At each end of a 4 m machine bed, a crosspiece must hold two steel beams square and give the end plate something to screw to. Measure from the bed's centreline at its end face, with heights from the deck's top. The beams' inner faces are at y = ±320 and run from z = -72 to +78. The 10 mm end plate lies on the end face and takes M8 x 20 screws at y = ±180, z = -25. The 2 mm deck sheet stops 25 mm inboard with its top at z = 0, and at one end a drag chain slides across, so nothing may stand higher. The end plate weighs about 8 kg and is also held at the beams; there is no other rated load. It works indoors, and we need 80 a year.

The piece fills the space between the deck's edge and the end face, so flat bar of 50 x 25 mm suits it. It is S235, sawn to 640 mm and welded between the beams, with its top level with the deck so that the chain meets no step.

Solid bar is chosen for the threads. An M8 x 20 screw reaches 10 mm past the end plate, and the bar gives it 14 mm of full thread. A tube with a 5 mm wall would offer only four turns. The tapping drill goes 17.75 mm deep and leaves about 7 mm of steel behind it.

The 50 mm height puts the screws on the bar's middle line. Both holes are tapped after the bed is welded, so shrinkage at the seams doesn't move them away from the end plate's holes.

CAD program (CadQuery, mm):

```python
"""End tie. Origin: the bar's middle, 12.5 inboard of the bed's end face and 25 below the deck's top; +x points out to the end plate."""

import cadquery as cq

PITCH = {4: 0.7, 5: 0.8, 6: 1, 8: 1.25, 10: 1.5, 12: 1.75, 20: 2.5, 36: 1.5}
CORE = {4: 3.3, 5: 4.2, 6: 5, 8: 6.8, 10: 8.5, 12: 10.2, 20: 17.5, 36: 34.5}
BEAM_W = 100
BEAM_Y = 370
CHANNEL_W = 2 * BEAM_Y - BEAM_W
TIE_H = 50
END_TIE_W = 25
SILL_SCREW_Y = 180
SIDES = (1, -1)


def blind_threads(body, size, depth, mouths):
    return (
        body.pushPoints(mouths)
        .hole(size, depth)
        .pushPoints(mouths)
        .hole(CORE[size], depth + 3 * PITCH[size])
    )


tie = (
    cq.Workplane("XY")
    .box(END_TIE_W, CHANNEL_W, TIE_H)
    .copyWorkplane(cq.Workplane("YZ", origin=(END_TIE_W / 2, 0, 0)))
)
tie = blind_threads(tie, 8, 14, [(s * SILL_SCREW_Y, 0) for s in SIDES])

result = tie
```
